The operator presses this part with a finger to free a drone's folding arm. It sits on top of a sprung steel locking pin and reaches through the frame's upper plate.

Heights are from the pin's top face, upward positive.

- The pin has an M3 thread on its axis, 7 mm deep. A key holds the pin from below while this part is fitted by hand.
- Locked, the 2 mm plate lies from -2.5 to -0.5 mm, and the pin fills an 8.2 mm hole in it.
- Pressed, the pin has sunk 3.5 mm and the plate lies from +1 to +3 mm. The part must then pass along a slot 4.6 mm wide as the arm swings.
- The finger force is about 10 N.
- It must be easy to spot on a dark grey plate, outdoors, in spray and dust.
- Quantity: 360 a year, six per aircraft.

Everything here is round and on one axis, so the button is turned in one piece from 6061.

A 4 mm stem runs in the 4.6 mm slot with 0.3 mm to spare on each side. It is 4 mm long: with the button pressed, the plate takes up the middle 2 mm, leaving 1 mm to the pin below and 1 mm to the head above. The head is 12 mm across, which suits a fingertip and is wider than the 8.2 mm hole, and 4 mm thick.

Below the stem is an M3 stud, 6 mm long in a 7 mm thread. The millimetre next to the stem is relieved to 2.3 mm, so the stem's shoulder seats flat on the pin. The head's rims and the stud's tip have 0.4 mm chamfers. Nothing in the button's shape keeps a hand-tight thread from shaking loose in flight, so the stud gets a drop of low-strength threadlocker when it is fitted; the button can then still be unscrewed. The threadlocker is a grade for passive metals, because ordinary ones cure slowly on anodising and stainless steel, and it has a day to set before the aircraft flies.

Red anodising makes the button stand out and protects it.

CAD program (build123d, mm):

```python
"""Lock button. The pin's top face is at z = 20.5, not at z = 0. The stud is fitted with low-strength threadlocker."""

from build123d import *

END_CHAMFER = 0.4
PIN_STEM = 4
PIN_STEP = 20.5
BUTTON_D, BUTTON_Z, BUTTON_H, BUTTON_STUD, BUTTON_RELIEF = 12, 24.5, 4, 6, (2.3, 1)  # the relief's diameter and length


def half_section(*points):
    """The outline (radius, z) of a round piece, ready to revolve about Z."""
    with BuildSketch(Plane.XZ) as section:
        with BuildLine():
            Polyline(*points, close=True)
        make_face()
    return section.sketch


tip, neck, top, r = PIN_STEP - BUTTON_STUD, PIN_STEP - BUTTON_RELIEF[1], BUTTON_Z + BUTTON_H, BUTTON_D / 2
with BuildPart() as button:
    revolve(half_section((0, tip), (1.5, tip), (1.5, neck), (BUTTON_RELIEF[0] / 2, neck), (BUTTON_RELIEF[0] / 2, PIN_STEP),
                         (PIN_STEM / 2, PIN_STEP), (PIN_STEM / 2, BUTTON_Z), (r, BUTTON_Z), (r, top), (0, top)), Axis.Z)
    rims = button.edges().filter_by(GeomType.CIRCLE)
    chamfer(rims.filter_by(lambda rim: rim.radius > PIN_STEM) + rims.group_by(Axis.Z)[0], END_CHAMFER)

result = button.part
```
